A bronze nut on a screw lifts a robot's arm. If the controller fails, the nut must meet a solid stop at the front end of its travel, and the screw must not jam or harm its bearing.

- The part sits on the screw's 10 mm journal and turns with it.
- It fills the 6.5 mm between the front bearing and the end of the 14 mm trapezoidal thread.
- Bearing: 10 x 30 x 9, angular contact. Its inner ring is 16.4 mm across; the outer ring stands still.
- The nut's flat face, 21.6 mm wide and 17 mm high, arrives square to the axis.
- Force at full motor torque: about 6 kN.
- A fork straddles the screw, with 25 mm between its prongs. Inside them lie the flanges of two slide blocks, 21.8 mm apart; at the stop they reach about 1.2 mm past the nut's face.
- Grease; 40 a year.

The force passes straight through, from the nut's face into the bearing's inner ring, so a short turned sleeve is enough.

The stop face is 20 mm across. That puts the contact outside the 14 mm thread, on about 130 mm² of the nut's face, and 6 kN gives some 46 MPa, which the bronze nut can stand. It also leaves 2.5 mm to each prong of the fork, and 0.9 mm to the flange of each slide block, so the collar can't grow much.

At full diameter the other end would rub on the bearing's outer ring. A step of 15 mm, 1 mm long, bears on the inner ring alone. Its net area of about 73 mm² sees 82 MPa. For that I take 42CrMo4 bought hardened and tempered, with 750 MPa yield, so nothing needs heat treatment after turning.

The bore is 10.1 mm and slides freely over the journal. Length, step and both faces come from one bar in one setting, which keeps the faces parallel.

CAD program (FreeCAD, mm):

```python
"""Stop collar. The nut's front stop."""

import FreeCAD as App
import Part
from FreeCAD import Vector

NOSE_BEARING = -193
SCREW_THREAD = (-186.5, -128.2)
STOP_D = 20
ABUTMENT = (15, 1)  # the step that bears on a 7200's inner ring: diameter and length
JOURNAL_D = 10
Z = Vector(0, 0, 1)


def broken(points):
    """A polygon's corners; a third number chamfers that corner."""
    out = []
    for k, (u, v, *size) in enumerate(points):
        here = Vector(u, v, 0)
        if size:
            for n in (k - 1, k + 1):
                towards = Vector(*points[n % len(points)][:2], 0) - here
                out.append(here + towards.normalize() * size[0])
        else:
            out.append(here)
    return [(p.x, p.y) for p in out]


def half(points):
    """The half section of a turned piece, from (place along the axis, radius, chamfer)."""
    corners = [Vector(r, 0, z) for z, r in broken(points)]
    return Part.Face(Part.makePolygon(corners + corners[:1]))


length, bore, (step, back) = SCREW_THREAD[0] - NOSE_BEARING, JOURNAL_D / 2 + 0.05, ABUTMENT
section = half([(0, bore, 0.3), (0, step / 2, 0.3), (back, step / 2), (back, STOP_D / 2, 0.3), (length, STOP_D / 2, 0.3), (length, bore, 0.3)])

result = section.revolve(Vector(0, 0, 0), Z, 360)
Part.show(result)
```
